- Two lamps on a backplane must be seen, separately, at the front of a drive carrier.
- Datum: the backplane's front face, with x running forward; z = 0 at the drive's middle; y outward from the outer face of the carrier's steel rail.
- Lamps: z 3.4 and 6.8 mm. Keep at least 1 mm off the backplane.
- Carrier nose: two passages at z ±2.25 mm, from x 105.5 mm to the front face at 116.7 mm. Each is 3.4 mm wide and open from y -0.2 to 2.3 mm at its rear end, and narrows to 3.2 mm and y -0.1 to 2.2 mm at the front.
- Rail: 0.76 mm thick, top edge at z 8.25 mm. It has 1.8 mm holes at x 21.1 and 87.1 mm, z 5.1 mm, countersunk to 2.8 mm on the inside. The drive lies against that inside face, so nothing may stand out there.
- Skids on the rail rise to z 2.1 mm, at x 28 to 46 and 64 to 82 mm.
- The bay's wall passes at y 3.0 mm.
- Up to 55 °C; 200,000 a year.

The lamps' path is fixed at both ends and has to step over the skids between them. I mould both pipes as one piece in green-tinted polycarbonate, 2.1 mm thick, which leaves 0.9 mm to the bay's wall.

Along the rail the pipes are 2.2 mm wide and run at the lamps' own height, 0.2 mm above the skids. Ahead of the rail's front hole they slope down to the nose and widen to 2.9 mm for a larger lit face. The steeper slope is about 23°. Light that travels along the pipe then strikes the wall at 67° from square, far beyond polycarbonate's critical angle of 39°, and stays inside.

Two small bridges join the pipes and carry the pegs. The pegs pass through the rail and are heat-staked into the countersinks, so their heads end flush and the drive can lie flat. The rear ends stop 1.4 mm short of the backplane.

The part in FreeCAD (millimetres):

```python
"""Light pipe. Two pipes on one moulding, from the backplane's lamps to the nose; it lies on the rail at y = 0.

Here x runs rearward, and the backplane's front face is at x = 97.1: the brief's x is 97.1 less this one. y and z are the brief's.
"""

import FreeCAD as App
import Part
from FreeCAD import Vector

THIN = 0.76
DRIVE_X = -6.5
DRIVE = (100.45, 69.85, 15)
DRIVE_END = DRIVE_X + DRIVE[0]
NOSE_BACK = -8.4
NOSE_FRONT = -19
LAMP_Z, PIPE_T, PIPE_Z, PIPE_PEGS = 2.25, 2.1, (3.4, 6.8), [(10, 5.1), (76, 5.1)]
PIPE_PEG, PIPE_HEAD = 1.8, 0.5  # heat-staked flush into countersinks of the rail
BACKPLANE_X = DRIVE_END + 3.15

end = BACKPLANE_X - 1.4

pipes = []
for front, rear in zip((-LAMP_Z, LAMP_Z), PIPE_Z):
    line = [(NOSE_FRONT - 0.6, front, 1.45), (NOSE_BACK, front, 1.45), (5, rear, 1.1), (end, rear, 1.1)]
    points = [Vector(x, 0, z - w) for x, z, w in line] + [Vector(x, 0, z + w) for x, z, w in line[::-1]]
    outline = Part.makePolygon(points + points[:1])
    pipes.append(Part.Face(outline).extrude(Vector(0, PIPE_T, 0)))

bridges = [Part.makeBox(3, PIPE_T, 2.4, Vector(x - 1.5, 0, z - 1.2)) for x, z in PIPE_PEGS]

# A peg as staked, with its conical head, turned about the Y axis. It is moulded plain, 1.6 in diameter and 1.35 long, to pass the rail's hole
profile = Part.makePolygon([
    Vector(0, 0, 0),
    Vector(PIPE_PEG / 2, 0, 0),
    Vector(PIPE_PEG / 2, PIPE_HEAD - THIN, 0),
    Vector(PIPE_PEG / 2 + PIPE_HEAD, -THIN, 0),
    Vector(0, -THIN, 0),
    Vector(0, 0, 0),
])
peg = Part.Face(profile).revolve(Vector(0, 0, 0), Vector(0, 1, 0), 360)
pegs = [peg.translated(Vector(x, 0, z)) for x, z in PIPE_PEGS]

result = pipes[0].multiFuse(pipes[1:] + bridges + pegs).removeSplitter()
Part.show(result)
```
